Behind a sliding carriage, the 3 mm wall of a hanging cage needs backing, since an obstacle at the cage's foot twists it with 81 Nm between the two side trusses and the carriage, and the carriage's clamping knob presses on it too. From the carriage's centre there are four M4 screws at ±21.5 and ±25 mm and four 4 mm rivets at ±52 and ±24 mm; the wall is flat for 66 mm to each side, rail posts come within 35.7 mm above and below, and the next plate is 11 mm away. Two screw ends stand 1 mm out of that plate, in the path of the rivets on one side. Wet, outdoor use; 400 a year.

The load reaches the carriage from both sides, so each half of the plate is twisted by about 40 Nm. If the plate takes it all, a section 70 mm high and 6 thick sees 3 × 40,500 / (70 × 6²) = 48 MPa in shear. 5052-H32 bears about 90, and it matches the wall that it is riveted to.

The plate fills the flat of the wall, 132 mm wide. Its 70 mm height stops 0.7 mm short of the rail's posts. With 6 mm of plate and 2.4 mm of rivet head, 2.5 mm of the 11 mm gap stays free, and 1.5 mm where a rivet passes the screw ends.

The outline is laser-cut. The 4.5 and 4.1 mm holes are smaller than the plate is thick, so they are drilled for a clean bore. The corners have a 3 mm radius, and the plate is powder coated.

CAD program (CadQuery, mm):

```python
"""Cage plate. Backs the cage's wall: it takes a knock from the trusses to the carriage, and the knob's push."""

import math
import cadquery as cq


def tan(degrees):
    return math.tan(math.radians(degrees))


def grid(xs, ys):
    return [(x, y) for y in ys for x in xs]


CLEAR = {2.5: 2.8, 3: 3.4, 4: 4.5, 5: 5.5, 6: 6.6, 8: 8.4, 12: 12.2}
RIVET_HOLE = 4.1
TOOL_T = 6
CARRIAGE_H = 70
CARRIAGE_R = 3
KEEPER_HOLES = grid((-21.5, 21.5), (-25, 25))
CAGE_W = 144
CAGE_T = 3
CAGE_PLATE_RIVETS = grid((-52, 52), (-24, 24))


def setback(thickness, angle, radius=0):
    """From the corner of the outer faces to where the bend begins."""
    return (thickness + (radius or thickness)) * tan(angle / 2)


result = (
    cq.Workplane("XY")
    .box(CAGE_W - 2 * setback(CAGE_T, 90), CARRIAGE_H, TOOL_T, centered=(True, True, False))
    .edges("|Z")
    .fillet(CARRIAGE_R)
    .faces(">Z")
    .workplane(origin=(0, 0, TOOL_T))
    .pushPoints(KEEPER_HOLES)
    .hole(CLEAR[4])
    .faces(">Z")
    .workplane(origin=(0, 0, TOOL_T))
    .pushPoints(CAGE_PLATE_RIVETS)
    .hole(RIVET_HOLE)
)
```
